This part sets the zero of a piezo stage at the factory and then holds the fixed end of the stack for good. It must be turned under a load of 2.1 kN and carries up to 2.4 kN in use.

The stack ends in a hardened dome of 8 mm radius, which your part has to centre. Put the datum where the dome's tip stands 1.5 mm above it; the dome's square shoulder is then 1 mm below it. The frame has an M12 x 1 thread from 6 to 19 mm above the datum. A thin lock nut, 6 mm high, sits on top of the frame, and a cover closes the space at 25.5 mm. The fitter reaches the part only from the cover's end, and must be able to hold it while he tightens the nut. Yearly need: 200.

The job is a screw with a bearing at its tip. It is turned from 440C, which can be hardened at the tip alone, so the thread stays soft and tough. The cone is ground after hardening.

The tip has a 120° cone, 9.5 mm wide at the mouth, which holds the dome on a ring 8 mm across. A 3 mm relief hole lies in its middle. The nose is 10.5 mm in diameter over 4 mm, slim enough to pass through the M12 x 1 thread.

At 24.5 mm long, the screw fills all 13 mm of the frame's thread, reaches 5.5 mm into the lock nut and ends 1 mm under the cover. A socket for a 6 mm hexagon key lets the fitter hold the setting while he turns the nut. It is broached 5 mm deep, over a pilot hole 7 mm deep that leaves room for the chips.

The model, in CadQuery:

```python
"""Adjuster."""

import math

import cadquery as cq

ADJUSTER_D = 12
CONE_D, CONE_ANGLE, CONE_RELIEF_D, CONE_RELIEF_L = 9.5, 120, 3, 4
ADJUSTER_L, NOSE_D, NOSE_L, THREAD_LEAD = 24.5, 10.5, 4, 0.75
SOCKET_AF, SOCKET_L, SOCKET_PILOT, SOCKET_PILOT_L = 6.08, 5, 6.2, 7


def cone_seat(body):
    """The dish in which a cap's dome centres itself."""
    return (
        body.faces("<Z")
        .workplane()
        .cskHole(CONE_RELIEF_D, CONE_D, CONE_ANGLE, depth=CONE_RELIEF_L)
    )


adjuster = (
    cq.Workplane("XY", origin=(0, 0, NOSE_L))
    .circle(ADJUSTER_D / 2)
    .extrude(ADJUSTER_L - NOSE_L)
    .edges("%CIRCLE")
    .chamfer(THREAD_LEAD)
    .union(cq.Workplane("XY").circle(NOSE_D / 2).extrude(NOSE_L))
)
adjuster = cone_seat(adjuster)

top = cq.Workplane("XY", origin=(0, 0, ADJUSTER_L))
socket = (  # for a 6 mm ISO 2936 hexagon key
    top.polygon(6, SOCKET_AF / math.cos(math.pi / 6)).extrude(-SOCKET_L)
)
pilot = top.circle(SOCKET_PILOT / 2).extrude(-SOCKET_PILOT_L)

result = adjuster.cut(socket).cut(pilot)
```
